Inside a bottle cap's air valve, this insert holds a bought rubber valve and supports the filter above it. The rubber valve snaps through a 3.4 mm hole in a plate 1.5 mm thick; air enters down its middle, and its umbrella, 8.5 mm across, must lie on a flat face and lift to let overpressure out from below. From the floor of the housing's pocket, the pocket is 14 mm across and 1.8 mm high, and the polypropylene housing is at least 15.3 mm across above it. A lid comes down to 8 mm. The filter disc, 15 mm across and 1.5 mm thick, needs its edge squeezed to 1.2 mm under that lid and must not sag onto the umbrella at 0.1 bar. The joint to the housing must be airtight for good, in solvent vapour; 10,000 a year.

The insert is a small cup: the rubber valve sits in its floor and the filter on its rim. It is moulded in polypropylene so that it welds to the housing.

The rim stands at 6.8 mm, which leaves the filter's edge its 1.2 mm under the lid. The sealing band runs from 12 to 14.6 mm across, 1.3 mm wide.

Four 1 mm relief holes lie on a 2.9 mm radius. Their outer edges reach 3.4 mm, well inside the umbrella's 4.25 mm rim, so it covers them when shut.

Six ribs 0.8 mm thick rise from floor to rim and cut the filter's free span from 12 to 9.4 mm. Their tips stay about 0.4 mm outside the umbrella.

At the foot a 13.7 mm pilot centres the cup in the pocket. Above it the wall widens to 14.4 mm, and the 0.2 mm a side that overlaps the housing melts in the ultrasonic weld. Holes and ribs all lie along the draw.

The part in CadQuery (millimetres):

```python
"""Valve seat, rim up; the floor of the housing's pocket is at z = 22.6, not at 0."""

import math
import cadquery as cq

VALVE_DRAFT = 1
VALVE_SLOPE = math.tan(math.radians(VALVE_DRAFT))
INSIDE_R = 0.6  # inside corners of mouldings
LID_Z = 30.6
CUP_BORE = 15.6
POCKET_D = 14
POCKET_Z = 22.6
PILOT_PLAY, PILOT_H = 0.3, 0.6  # centres the piece for welding
SHEAR = 0.4  # what overlaps the body melts in the ultrasonic weld
CHAMBER_D, FLOOR_T, FLOOR_HOLE = 12, 1.5, 3.4
FILTER_SEAT_D = CUP_BORE - 1  # leaves room for the gate's stub
FLOOR_TOP = POCKET_Z + FLOOR_T
VENTS, VENT_D, VENT_CIRCLE_R = 4, 1, 2.9  # relief holes under the umbrella
SUPPORTS, SUPPORT_T, SUPPORT_TIP_R = 6, 0.8, 4.7  # ribs under the filter
FILTER_GAP = 1.2  # the lid squeezes the disc's rim by a fifth
FILTER_Z = LID_Z - FILTER_GAP


def shear_joint(socket_d, z):
    """Section of a spigot's pilot and the ramp up to its weld, in a socket whose floor is at z."""
    pilot_r, shear_r = (socket_d - PILOT_PLAY) / 2, (socket_d + SHEAR) / 2
    return [(pilot_r, z), (pilot_r, z + PILOT_H), (shear_r, z + PILOT_H + shear_r - pilot_r)]


chamber_r = CHAMBER_D / 2
chamber_h = FILTER_Z - FLOOR_TOP
flare = chamber_h * VALVE_SLOPE
seat = (
    cq.Workplane("XZ")
    .polyline([(0, POCKET_Z), *shear_joint(POCKET_D, POCKET_Z), (FILTER_SEAT_D / 2, FILTER_Z), (chamber_r, FILTER_Z),
               (chamber_r - flare, FLOOR_TOP), (0, FLOOR_TOP)])
    .close()
    .revolve(360, (0, 0, 0), (0, 1, 0))
    .edges("%CIRCLE")
    .edges(cq.selectors.NearestToPointSelector((0, 0, FLOOR_TOP)))
    .fillet(INSIDE_R)
)
seat = (
    seat.copyWorkplane(cq.Workplane("XY", origin=(0, 0, FLOOR_TOP)))
    .pushPoints([(0, 0)])
    .hole(FLOOR_HOLE)
    .polarArray(VENT_CIRCLE_R, 0, 360, VENTS)
    .hole(VENT_D)
)

# Filter supports
support_l = chamber_r + SUPPORT_T / 2 - SUPPORT_TIP_R
support = (
    cq.Workplane("XY", origin=(SUPPORT_TIP_R + support_l / 2, 0, FLOOR_TOP))
    .rect(support_l + 2 * flare, SUPPORT_T + 2 * flare)
    .workplane(offset=chamber_h)
    .rect(support_l, SUPPORT_T)
    .loft(ruled=True)
)
for i in range(SUPPORTS):
    seat = seat.union(support.rotate((0, 0, 0), (0, 0, 1), 90 + i * 360 / SUPPORTS))

result = seat
```
